- Fixed axle for a chain pulley at the top of a lifting mast.
- Supports: two 12 mm steel plates, inner faces 51 apart, with 25 mm reamed holes in line.
- Pulley: 46 wide between the plates, on two ball bearings of 25 mm bore, with a 2 mm support washer at each end.
- The chain turns through 180° and pulls with 7.4 kN in each strand.
- The pin must stay put under vibration, yet come out from one side with hand tools when the bearings are changed.
- Quantity: 600 a year. Dry, indoors.

Both strands pull the same way, so the pin carries 14.8 kN. Taken as one load in the middle of the 63 mm between the plates' centres, the worst it could be, that makes 233 N m and 152 MPa in a 25 mm pin. I use 42CrMo4, turned from bar and zinc-plated.

The diameter is 24.97 mm, so it slides through bearings and plates by hand. A head 33 mm in diameter and 5 mm thick stops it at one side. At the other, an M10 thread 22 mm deep takes a screw and a large washer. The screw is set with medium thread lock, since vibration would loosen so short a joint, and hand tools still undo it.

The plates measure 75 mm over their outer faces and the shank is 75.3 mm long. The washer therefore clamps on the pin and not on the plate, and the screw can be tightened fully without squeezing the plates together, provided that the pin is held. A plain round head would give no hold: the loose pin would turn with the screw, which could be neither tightened fully nor undone. So the head has two flats, 30 mm apart, for a second spanner. The 1 mm chamfer on the far end finds the holes. One screw frees the pin.

CAD program (CadQuery, mm):

```python
"""Pulley pin."""

import cadquery as cq

PITCH = {3: 0.5, 4: 0.7, 5: 0.8, 6: 1, 8: 1.25, 10: 1.5, 12: 1.75, 16: 2}
PIN_PLAY, PIN_FLOAT, PIN_HEAD, PIN_HEAD_H, PIN_THREAD = 0.03, 0.3, 8, 5, 22
PIN_FLATS = 30  # across the head, for the spanner that holds the pin while its screw is turned
PULLEY_W = 46
PULLEY_PIN_D = 25
HANGER_T = 12
HANGER_GAP = 2.5
HANGER_SPAN = PULLEY_W + 2 * (HANGER_GAP + HANGER_T)


def blind_thread(part, size, depth):
    """A tapped hole, drilled three pitches deeper than its thread."""
    return part.cboreHole(size - PITCH[size], size, depth, depth + 3 * PITCH[size])


d = PULLEY_PIN_D
grip = HANGER_SPAN

length = grip + PIN_FLOAT
part = (
    cq.Workplane("XY", origin=(0, 0, -PIN_HEAD_H))
    .circle((d + PIN_HEAD) / 2)
    .extrude(PIN_HEAD_H)
    .faces("<Z").edges().chamfer(1)
    .faces(">Z").workplane()
    .circle((d - PIN_PLAY) / 2)
    .extrude(length)
    .faces(">Z").edges().chamfer(1)
)
part = blind_thread(part.faces(">Z").workplane(), 10, PIN_THREAD)
part = part.intersect(cq.Workplane("XY").box(PIN_FLATS, 2 * d, 3 * length))  # the flats lie outside the shank

result = part
```
